This is the second level of a small robot, carrying its motor electronics and the levels above: 1.5 kg in all, plus a 100 N hand on the robot's top and 1.6 N m of bending at each corner. Datum: robot centre, x right, y ahead.

- Below: six M3 posts at (±62.2, -54.4), (±78.2, -26.6), (±16, 81).
- Above: three M3 posts, directly over those at (±62.2, -54.4) and (-16, 81).
- Carrier board, M3 posts: (-5.2, -54.0), (42.6, -34.1), (-49.7, 17.3), (-6.4, 44.3).
- Driver boards, M3 posts: (68.7, -1.9), (48.7, 32.7), (-21.4, -45.9), (-41.4, -11.2), (41.6, -21.0), (21.6, 13.6).
- Sensor shelf: M3 screws at (±22, 66).
- Leads with their plugs rise at radius 71, at 90°, 210° and 330°. Two encoder leads rise at (-12, -16) through a grommet made for a 25 mm hole in 2 mm sheet.

Dry indoor use. Make one.

The upper posts stand directly over lower ones, so the hand's 100 N passes straight through. The 1.6 N m at a corner gives about 70 MPa beside the lead opening. That allows 2 mm aluminium 5052-H32, the thickness the grommet needs. It is laser-cut flat, deburred and anodised clear, with no tooling for the single piece.

The outline is a triangle with cut corners: 40 mm ends at radius 91 leave nearly 7 mm of metal outside the post holes, and the corners are rounded to 2 mm. All eighteen M3 holes are 3.4 mm, which lets hand-fitted posts find their places.

Each corner has a 28 x 9 mm opening, long enough to pass plugs as well as wires. The two encoder leads get the 25 mm hole, where the grommet covers the cut edge. One further slot, 2.5 mm wide, is cut at the rear right.

CAD program (CadQuery, mm):

```python
"""Control deck."""

import cadquery as cq

CORNERS = {"near": 330, "left": 210, "far": 90}
DECK_R, DECK_END, SHEET = 91, 40, 2
DECK_ROUND = 2
POST_R, POST_S = 81, 16
M3_CLEAR = 3.4
OPENING_R, OPENING = 71, (28, 9)
GRID_TURN = 30  # the slot and the driver boards lie square to the right-hand long edge
DECK2_SLOT, DECK2_SLOT_W = ((3, -45), (35, -45)), 2.5
LEAD_HOLE_AT = (-12, -16)
LEAD_HOLE_D = 25
CARRIER_AT = (-9, -70.5)
CARRIER_TURN = 32
CARRIER_HOLES = [(12, 12), (63, 3.5), (12, 96), (63, 96)]
DRIVER_HOLES = [(6, -20), (6, 20)]
DRIVERS = {"near": (52.5, -16, 0), "left": (-47.5, -9, 0), "far": (31.5, -19, 180)}
SHELF_SCREWS = [(-22, 66), (22, 66)]


def place(x, y, turn=0):
    return cq.Location((x, y, 0), (0, 0, 1), turn)


def flat(loc):
    return loc.toTuple()[0][:2]


def corner(name, r=0, s=0):
    return place(0, 0, CORNERS[name]) * place(r, s)


def spots(loc, points):
    return [flat(loc * place(*p)) for p in points]


GRID = place(0, 0, GRID_TURN)
POSTS = [flat(corner(c, POST_R, s)) for c in CORNERS for s in (-POST_S, POST_S)]
AT_CARRIER = place(*CARRIER_AT, CARRIER_TURN)
AT_DRIVER = {c: GRID * place(*at) for c, at in DRIVERS.items()}
CARRIER_POSTS = spots(AT_CARRIER, CARRIER_HOLES)
DRIVER_POSTS = [p for c in CORNERS for p in spots(AT_DRIVER[c], DRIVER_HOLES)]


def deck_corners(r, end):
    return [flat(corner(c, r, s)) for c in sorted(CORNERS, key=CORNERS.get) for s in (-end / 2, end / 2)]


(slot_x0, slot_y), (slot_x1, _) = DECK2_SLOT

deck = (
    cq.Workplane("XY")
    .polyline(deck_corners(DECK_R, DECK_END))
    .close()
    .extrude(SHEET)
    .edges("|Z")
    .fillet(DECK_ROUND)
    .faces(">Z")
    .workplane(origin=(0, 0, 0))
    .pushPoints(POSTS + CARRIER_POSTS + DRIVER_POSTS + SHELF_SCREWS)
    .hole(M3_CLEAR)
    .faces(">Z")
    .workplane(origin=(0, 0, 0))
    .pushPoints([LEAD_HOLE_AT])
    .hole(LEAD_HOLE_D)
    .faces(">Z")
    .workplane(origin=(0, 0, 0))
    .polarArray(OPENING_R, CORNERS["far"], 360, len(CORNERS))
    .slot2D(*OPENING, 90)
    .cutThruAll()
    .faces(">Z")
    .workplane(origin=(0, 0, 0))
    .transformed(rotate=(0, 0, GRID_TURN))
    .center((slot_x0 + slot_x1) / 2, slot_y)
    .slot2D(slot_x1 - slot_x0 + DECK2_SLOT_W, DECK2_SLOT_W)
    .cutThruAll()
)

result = deck
```
